- Holds a gearmotor in front of a moving rack and guides three sliding switch holders.
- Datum: x = 0 midway between two end plates, z = 0 at the pinion's axis, y = 0 at the bridge's front face, y to the back.
- End plates: inner faces at x = ±68.65 mm, M3 screws at y = 3, z = -11.5 and 1.
- Motor plate, 41 x 32.5 mm, on the front face, centred on x = -1.5; M3 screws on 34 x 20.6. The pinion is already on the motor and goes in from the front: 13 mm across its teeth, which pass through to the back, and 10 mm at the hub, which stays in the bridge.
- Base plate: face at y = 22, M3 threads at x = -27 and 24, z = -8.5, each with a plain spacer in front, 16 mm long and 6 mm outside. Two 5 mm dowels stand out of it at x = -20 and 17, z = 0, and also locate the motor plate.
- The holders' forks, 22.54 mm wide and 6 deep, centred on z = -5.25, slide along x: left of -30.5 (their lower lips left of -22) and right of 41.
- The rack's carrier moves from y = 7 backwards.
- Peak: 87 N at 6 mm pitch radius.
- 100 needed yearly.

Position matters more here than strength. The mesh depends on where the pinion stands, so the bridge takes its place from the two dowels, through holes reamed to 5.05 mm. They are 37 mm apart. The 87 N puts 44 N on each, and its moment of 87 N × 6 mm = 0.52 N m only another 14 N. The teeth, at 20°, also push the pinion away from the rack with 87 N × tan 20° = 32 N, which is 16 N on each.

I mill it from 6061, 6 mm thick, which leaves 1 mm to the rack's carrier. Its long edges are 22.5 mm apart and serve as the guide for the forks, with 0.04 mm of play. In the middle a crown rises to z = 18 and backs the whole motor plate. A 15 mm bore lets the pinion through, with 1 mm around its teeth.

Two counterbored holes take screws through the 16 mm spacers to the base plate, so the 137 mm span isn't held by its ends alone. The end threads are 8 mm deep.

Pockets in the back leave a 1.5 mm floor in front, and 2.5 mm rims under the guiding edges.

The part in OpenSCAD (millimetres):

```openscad
// Motor bridge. The brief's z is y here, and its y runs along -z: the front face is at z = 0, the back at z = -6.

$fn = 96;
eps = 0.1;

BOX_L = 150;
END_T = 6.35;
WALL_X = BOX_L / 2 - END_T;
WEB = 1.5;  // the floor of every pocket
POCKET_R = 4.5;  // the corners of every pocket
MOTOR_X = -1.5;
BRIDGE_T = 6;
BRIDGE_Z = [-16.5, 6];
CROWN_L = 51;
CROWN_Z = 18;
CROWN_CUT = 5.5;
CROWN_R = 3.5;
BRIDGE_BORE = 15;
BRIDGE_SCREW_Z = [-11.5, 1];
STAY_Z = -8.5;
BRIDGE_POCKETS = [[-56.5, -32], [29, 56.5]];  // in its back
BRIDGE_POCKET_Z = [-14, 3.5];
PLATE_GRID = [for (x = [-17, 17], y = [-10.3, 10.3]) [x, y]];
PLATE_PIN_D = 5;
PLATE_PIN_X = 18.5;
LEAD_IN = 0.3;
SIDES = [-1, 1];
SCREW_D = 3;
PITCH = 0.5;
CLEAR = 3.4;
CBORE_D = 6;  // for an M3 socket head
CBORE_H = 3.2;
SLIP = 0.05;
SCREW_DEPTH = 8;

STAY_X = [for (s = SIDES) MOTOR_X + s * CROWN_L / 2];
PIN_X = [for (s = SIDES) MOTOR_X + s * PLATE_PIN_X];

// A hole through the bridge, from front to back
module through(d) {
    translate([0, 0, -BRIDGE_T - eps])
        cylinder(h = BRIDGE_T + 2 * eps, d = d);
}

// A reamed hole with its lead-in at the back
module pin_hole() {
    d = PLATE_PIN_D + SLIP;
    through(d);
    translate([0, 0, -BRIDGE_T - eps])
        cylinder(h = LEAD_IN + eps, d1 = d + 2 * (LEAD_IN + eps), d2 = d);
}

module stay_hole() {
    through(CLEAR);
    translate([0, 0, -CBORE_H])
        cylinder(h = CBORE_H + eps, d = CBORE_D);
}

// A blind tapped hole along -z, with the drilled hole under its thread
module screw_hole() {
    r = SCREW_D / 2;
    d = SCREW_D - PITCH;
    end = SCREW_DEPTH + 3 * PITCH;
    rotate_extrude()
        polygon([
            [0, eps], [r, eps], [r, -SCREW_DEPTH],
            [d / 2, -SCREW_DEPTH], [d / 2, -end], [0, -end - 0.3 * d]
        ]);
}

// A row of rounded rectangles, each from left to right, all between two heights
module pockets(spans, heights) {
    for (span = spans)
        offset(r = POCKET_R) offset(delta = -POCKET_R)
            translate([span[0], heights[0]])
                square([span[1] - span[0], heights[1] - heights[0]]);
}

module bridge_outline() {
    low = BRIDGE_Z[0];
    high = BRIDGE_Z[1];
    left = STAY_X[0];
    right = STAY_X[1];
    offset(r = -CROWN_R) offset(delta = CROWN_R)
        polygon([
            [-WALL_X, low], [WALL_X, low], [WALL_X, high], [right, high],
            [right, CROWN_Z - CROWN_CUT], [right - CROWN_CUT, CROWN_Z],
            [left + CROWN_CUT, CROWN_Z], [left, CROWN_Z - CROWN_CUT],
            [left, high], [-WALL_X, high]
        ]);
}

module bridge() {
    difference() {
        translate([0, 0, -BRIDGE_T])
            linear_extrude(BRIDGE_T) bridge_outline();

        translate([0, 0, -BRIDGE_T - eps])
            linear_extrude(BRIDGE_T - WEB + eps)
                pockets(BRIDGE_POCKETS, BRIDGE_POCKET_Z);

        translate([MOTOR_X, 0, 0]) through(BRIDGE_BORE);

        // plate
        for (p = PLATE_GRID)
            translate([MOTOR_X + p[0], p[1], 0]) through(SCREW_D);

        // pins
        for (x = PIN_X)
            translate([x, 0, 0]) pin_hole();

        // stays
        for (x = STAY_X)
            translate([x, STAY_Z, 0]) stay_hole();

        // left and right
        for (s = SIDES, y = BRIDGE_SCREW_Z)
            translate([s * WALL_X, y, -BRIDGE_T / 2])
                rotate([0, s * 90, 0]) screw_hole();
    }
}

bridge();
```
